A 24 mm hose bundle hangs in a free loop behind a 100 mm square steel beam, and needs a fixed point there. A rubber-lined clip holds it upright, with its axis 123 mm behind the beam's rear face and level with the beam's middle. The clip's foot is 15 mm wide and takes an M6 bolt that runs along the beam, 99 mm behind that face. The loop itself pulls with about 10 N, but someone will tug at it sideways with 100 N. Make 40 a year for a machine that works outdoors.

This is a small cantilever, and a flat bar on edge is the simplest one: laser-cut S355, 135 × 40 × 5 mm, welded to the beam by its square end. A fold or a gusset would add work and no needed strength.

The sideways tug bends it across its thin direction. At the weld that gives 100 × 123 / (40 × 5² / 6) = 74 MPa, against a yield of 355 MPa. At 3 mm it would be 205 MPa, still safe but springy, and harder to weld to a heavy beam.

The arm ends 12 mm beyond the bundle's axis, so the plate backs the clip. The free corners are rounded to 10 mm, as hoses may touch them. One 6.6 mm hole takes the clip's bolt, with access for a nut on the other face.

CAD program (build123d, mm):

```python
"""Hose arm, drawn flat. x runs rearward from the machine's front axle, with the beam's rear face at 262; y runs up from the beam's middle."""

from build123d import *

CLEAR = {3: 3.4, 4: 4.5, 5: 5.5, 6: 6.6, 8: 9, 10: 11, 12: 13.5, 16: 17.5, 20: 22}  # clearance holes, ISO 273
BEAM = (100, 100, 5, 10)
BEAM_HALF = BEAM[0] / 2
BEAM_Y = 212
CLIP_REACH = 24
HOSE_LOOP_Y = 385
HOSE_ARM_LENGTH = 135
HOSE_ARM_H = 40
HOSE_PLATE_T = 5


def shape(corners, holes=(), windows=()):
    """A flat outline with its round holes and its windows (u, v, width, height, radius)."""
    with BuildSketch() as sketch:
        with BuildLine():
            Polyline(*[corner[:2] for corner in corners], close=True)
        make_face()
        for u, v, *radius in corners:
            if radius:
                fillet(sketch.vertices().sort_by_distance((u, v, 0))[0], radius[0])
        for u, v, d in holes:
            with Locations((u, v)):
                Circle(d / 2, mode=Mode.SUBTRACT)
        for u, v, width, height, radius in windows:
            with Locations((u, v)):
                RectangleRounded(width, height, radius, mode=Mode.SUBTRACT)
    return sketch.sketch


root, half = BEAM_Y + BEAM_HALF, HOSE_ARM_H / 2
outline = [(root, -half), (root + HOSE_ARM_LENGTH, -half, 10), (root + HOSE_ARM_LENGTH, half, 10), (root, half)]
with BuildPart() as part:
    extrude(shape(outline, [(HOSE_LOOP_Y - CLIP_REACH, 0, CLEAR[6])]), HOSE_PLATE_T)

result = part.part
```
